Output piece of a robot's wrist joint, 4,500 a year, 28 N m. Heights are from its seam with the next link, positive into the joint.

- Next link: 54 H7 recess, 3.5 mm deep, and behind it an opening 51 mm across, clear to at least 9 mm from the seam; eight M3 hexagon screws, already started, on a 64 mm circle from 22.5° every 45°, washers 6 mm; 2.5 mm dowel at radius 34, 46°, standing 2.5 mm. The screws stay in and are tightened from the side.
- Gear ring: 50 mm across, face at 4 mm; eight M3 threads from 10 mm up on a 44 mm circle, same angles; clocking hole at 0°.
- Shaft bearing: 26 × 5 mm, from −1 to 4 mm, sliding on a 0.8 mm spring.
- Cable tube: 12 mm, 10 mm bore, from −6.5 mm up; turns with the flange. Wires bend away below it.
- Fixed housing from 6.2 mm; slide ring's foot, 72 mm bore, from 1.5 to 2.5 mm.

Since the screws stay in, the rim gets arc keyholes: 6.8 mm ends pass the heads, and a 13° twist brings 3.4 mm slots under them. The dowel's own slot ends the twist. The rim is 2.5 mm thick, which leaves 3.7 mm below the housing: 0.5 mm for the screw's washer and 3.2 mm for a spanner.

Each screw, at 1.3 N m, presses about 2,170 N onto some 14 mm² beside its slot, 154 MPa on average. So the piece is 7075-T6, turned from both sides, milled and anodised. The eight screws hold about 83 N m by friction.

A 2 mm high lip, bored H6, centres the gear ring, whose screw heads sink into 6 mm counterbores. The bearing's seat has 0.01 mm of play, so that its spring can push it. Below, an 11.97 mm seat grips the cable tube.

A nose reaches 8.5 mm into the next link, and its mouth is rounded 1.8 mm where the wires turn out. A step in the rim clears the slide ring.

The part in build123d (millimetres):

```python
"""Small output flange."""

import math
from types import SimpleNamespace
from build123d import *

WRIST_LENGTH = 94.65
TOOL_LENGTH = 82.3
PILOT_PLAY = 0.005
SEAM_PLAY = 0.045
BEARING_PLAY = 0.005
SLIDE_PLAY = 0.05
LEAD_IN, EDGE = 0.5, 0.3
CLEARANCE = {2.5: 2.9, 3: 3.4, 4: 4.5}
WASHER_T = 0.5
DOWEL_D = 3
DOWEL_GRIP = 0.02
DOWEL_TIGHT = DOWEL_D - DOWEL_GRIP
STOP_SLOT_PLAY = 0.2
TOOL_H = 35
SHEET_T = 2
BOARD_T = 1.6
LOW_POST = 12
LID_POST = 36
STAR_Z = 3.5
SHIM_T = 1
STAR_SPRING_FITTED = 6.6
BEARING_WAVE_H = 0.8
STAR_CORD = 1
BOARD_Z = LOW_POST + SHEET_T + WASHER_T
BOARD_TOP = BOARD_Z + BOARD_T
SENSOR_H = 0.9
SENSOR_GAP = 0.4
CODE_T = 1.5
DISC_SHIM = 0.5
DISC_Z = BOARD_Z - SENSOR_H - SENSOR_GAP - CODE_T
TUBE_BEARING_Z = BOARD_TOP + 8
TUBE_BEARING_W, TUBE_BEARING_SECTION, TUBE_BEARING_RING, CUP_WALL = 4, 3, 0.9, 1.5
EDGE_EYE_R = 5.3
CABLE_TUBE_WALL, MOUTH_H, MOUTH_FILLET, SHAFT_GAP = 1, 2, 1.8, 0.75
HOUSING_WALL = 3.5
SLEEVE_WALL = 3.5
END_PLATE_LIP = 1.2
PORT_STEP = 0.5
RING_T = 1
RING_SEAT_H = 1.2
UPSTAND_T = 1.5


def joint_size(**sizes):
    """One size of joint, with what follows from its sizes. z runs from the output face to the lid, x toward the side port."""
    j = SimpleNamespace(**sizes)
    j.port_r, j.flange_r, j.inner_r = j.r - PORT_STEP, j.r - PORT_STEP / 2, j.r - HOUSING_WALL
    j.ring_seat_r, j.board_r, j.sleeve_r = j.r - 2 * RING_T, j.inner_r - 0.7, j.stator_r + SLEEVE_WALL
    j.shaft_r, j.bearing_r, j.bearing_w = j.bearing[0] / 2, j.bearing[1] / 2, j.bearing[2]
    j.seat_r, j.front_z, j.rear_z = j.bearing_r - j.seat_press, j.hub_z - j.bearing_w, j.shoulder_z - j.bearing_w
    j.plate_z = (j.rear_z - 2 * j.snap_t - LEAD_IN, j.shoulder_z + END_PLATE_LIP)
    j.stack_z = (j.stator_z[0] + j.end_turn, j.stator_z[1] - j.end_turn)
    j.passage_r, j.tube_z = j.tube_r - CABLE_TUBE_WALL, (MOUTH_H - j.nose, j.deck_z + TUBE_BEARING_Z + TUBE_BEARING_W + LEAD_IN)
    j.tube_bearing = (2 * j.tube_r, 2 * (j.tube_r + TUBE_BEARING_SECTION), TUBE_BEARING_W, 2 * (j.tube_r + TUBE_BEARING_RING))
    j.cup_r, j.upstand_r = j.tube_bearing[1] / 2 + CUP_WALL, j.inner_r + UPSTAND_T
    j.shaft_bore, j.shaft_end_z = 2 * (j.tube_r + SHAFT_GAP), j.deck_z + DISC_Z - DISC_SHIM
    j.spring_z = j.deck_z + STAR_Z - STAR_SPRING_FITTED
    j.clip_z = (j.spring_z - SHIM_T - j.clip_t, j.deck_z + STAR_Z + SHEET_T + SHIM_T)
    j.star_ring, j.star_ring_z = (j.bearing[0] - 1.5 * STAR_CORD, STAR_CORD), j.deck_z + STAR_Z + SHEET_T / 2
    j.grommet_at, j.lid_seat = (j.board_r - EDGE_EYE_R, j.plug_way), j.deck_z + LID_POST
    j.port = Pos(j.port_x, 0, j.axis_z) * Rot(0, 90, 0)
    j.rim = Pos(0, 0, j.rim_z) * Rot(0, -j.slant, 0)
    return j


SMALL = joint_size(
    name="Small", r=38, axis_z=TOOL_LENGTH - TOOL_H, port_x=WRIST_LENGTH - TOOL_LENGTH + TOOL_H, blend=9,
    flange_t=2.5, face_z=7.4, rim_z=72.3, slant=23, lid_z=103, lid_tilt=2, posts=(60, 180, 300), post_r=30.2, post_screw=2.5,
    lid_rows=[(0, 38.8), (0.2, 38.25), (0.4, 37.6), (0.7, 36), (0.87, 33.8), (0.96, 31), (1, 27)],
    screw=3, seam_r=32, seam_angles=[a + 22.5 for a in range(0, 360, 45)],
    twist=13, keyhole=6.8, seam_screw=8, seam_dowel=2.5, dowel_at=(34, 46), pilot_r=27, pilot_h=2.5, port_ring=11,
    nose=8.5, hub_z=4, hub_r=27, head_z=1, counterbore=6, flange_screw=14, gear_screw=25, screws=8,
    gear=14, gear_r=35, ring_r=25, ring_bolt_r=22, ring_bolts=8, ring_z=10, gear_z=27.5, brim_t=2.4, shoulder_z=30,
    spline_r=17.8, spline_t=0.6, roller=2.8, seal_w=3.5, o_ring=(37, 1), brim_ring=(56, 1), brim_groove=(1.5, 0.75), cam_seat_r=9.5,
    bearing_name=6803, bearing=(17, 26, 5, 19.9), seat_press=0.005, bearing_waves=3, snap_r=13.5, snap_w=1.75, snap_t=1.2, tube_r=6, tube_press=0.015,
    clip_t=1, groove_r=8.1, shim_r=12, spring_strip=0.3, spring_load=80, code_r=15, sensor_r=11.25,
    stator_r=23.5, stator_bore_r=14, stator_z=(31.8, 53.5), end_turn=4, trough_z=41, deck_z=58, deck_t=3,
    board_posts=(45, 165, 315), post_flats=4.5, spot_d=6, lugs=(36, 38, 36),
    support=(315, 45), branch_r=30.2, eye_slot=90, star_hub_r=13, star_arm=(10, 3), star_fillet=6, star_catch=1.5, pin_rib=11,
    brake_at=(28.5, 120), lead_at=(30, 240), plug_way=0, coil_lead=225,
    plugs={"J1": (2.8, 22, 0, "Nano-Fit 2x2"), "J2": (20.3, 6.5, 90, "Nano-Fit 2x2"), "J3": (2, 29.2, 0, "DF13 3"), "J4": (19.5, -2.5, 90, "DF13 3"),
           "J5": (0.5, -26, 0, "Nano-Fit 3"), "J7": (-4.5, 26, 90, "DF13 4")},
    motor_wire="AWG24 silicone", motor_amps=2, lead_hold_r=32.7, lead_to_hold=20, fuses=dict(J1=6, J7=1), wire_turn=15.5,
    free=dict(J1=30, J2=20, J3=42, J4=18, J5=49, J6=15, J7=39),
    rated=11, peak=28, motor="48 V, 0.25 N m rated, 0.45 N m peak, 0.125 N m/A",
    grams=dict(outer=175, inner=85, ring=40, flexspline=50, generator=32, seal=3, stator=170, rotor=48))
DOWN = (Align.CENTER, Align.CENTER, Align.MAX)
CUT = Mode.SUBTRACT


def polar(r, angle):
    return r * math.cos(math.radians(angle)), r * math.sin(math.radians(angle))


def bolt_circle(r, count):
    """Evenly spaced places that straddle the x axis."""
    return [polar(r, (k + 0.5) * 360 / count) for k in range(count)]


def chamfered(corners):
    """An outline from corners (r, z) or (r, z, chamfer)."""
    points = []
    for k, (r, z, *size) in enumerate(corners):
        if not size:
            points.append((r, z))
        for other in (corners[k - 1], corners[(k + 1) % len(corners)]) if size else ():
            share = size[0] / math.dist((r, z), other[:2])
            points.append((r + (other[0] - r) * share, z + (other[1] - z) * share))
    return points


def half_section(corners):
    with BuildSketch(Plane.XZ) as section:
        Polygon(*chamfered(corners), align=None)
    return section.sketch


def blind_holes(face, places, d, depth):
    """Holes that go down from the plane `face` of the part being built."""
    with Locations([face * Pos(x, y) for x, y in places]):
        Cylinder(d / 2, depth, align=DOWN, mode=CUT)


def top(z):
    return Pos(0, 0, z)


def ring_rebate(j):
    """Radius, from, to: the step in a flange's rim in which the slide ring runs"""
    return j.ring_seat_r - SLIDE_PLAY, j.flange_t - RING_SEAT_H, j.flange_t


def output_flange_profile(j):
    """The front bearing slides in its seat on a wave spring, which preloads both bearings with 40 N"""
    pilot_r, seat_r, tube_seat_r = j.pilot_r - SEAM_PLAY, j.bearing_r + BEARING_PLAY, j.tube_r - j.tube_press
    lip_z, floor_z, (rebate_r, rebate_z, _) = j.hub_z + 2, j.front_z - BEARING_WAVE_H, ring_rebate(j)
    return [(j.passage_r, -j.nose), (j.tube_r + 3, -j.nose), (j.bearing_r + 4.5, -j.pilot_h), (pilot_r, -j.pilot_h, LEAD_IN),
            (pilot_r, 0), (j.flange_r, 0, EDGE), (j.flange_r, rebate_z, EDGE), (rebate_r, rebate_z), (rebate_r, j.flange_t), (j.hub_r, j.flange_t), (j.hub_r, lip_z, EDGE),
            (j.ring_r + PILOT_PLAY, lip_z, LEAD_IN), (j.ring_r + PILOT_PLAY, j.hub_z), (seat_r, j.hub_z, LEAD_IN),
            (seat_r, floor_z), (tube_seat_r, floor_z, EDGE), (tube_seat_r, j.tube_z[0]), (j.passage_r, j.tube_z[0])]


def stop_slot(j):
    """Radius, first angle and width of the slot whose end meets the seam's dowel."""
    r, angle = j.dowel_at
    return r, angle + math.degrees(STOP_SLOT_PLAY / 2 / r), j.seam_dowel + STOP_SLOT_PLAY


def keyholes(j):
    """The seam screws' heads pass the wide ends; a twist brings them over the narrow ends, and the dowel against its stop"""
    with BuildSketch() as holes:
        for r, angle, width in [*((j.seam_r, a, CLEARANCE[j.screw]) for a in j.seam_angles), stop_slot(j)]:
            with BuildLine(mode=Mode.PRIVATE):
                arc = CenterArc((0, 0), r, angle, j.twist)
            SlotArc(arc, width)
        with Locations([polar(j.seam_r, angle + j.twist) for angle in j.seam_angles]):
            Circle(j.keyhole / 2)
    return holes.sketch


j = SMALL

bolts = bolt_circle(j.ring_bolt_r, j.ring_bolts)
with BuildPart() as flange:
    revolve(half_section(output_flange_profile(j)))
    fillet(flange.edges().filter_by(GeomType.CIRCLE).group_by(Axis.Z)[0].sort_by(SortBy.RADIUS)[0], MOUTH_FILLET)  # the wires turn out here
    extrude(keyholes(j), j.flange_t, dir=(0, 0, 1), mode=CUT)
    blind_holes(top(j.hub_z), bolts, CLEARANCE[j.screw], j.hub_z + j.pilot_h)
    blind_holes(top(j.head_z), bolts, j.counterbore, j.head_z + j.pilot_h)
    blind_holes(top(j.hub_z), [(j.ring_bolt_r, 0)], DOWEL_TIGHT, j.hub_z + j.pilot_h)

result = flange.part
```
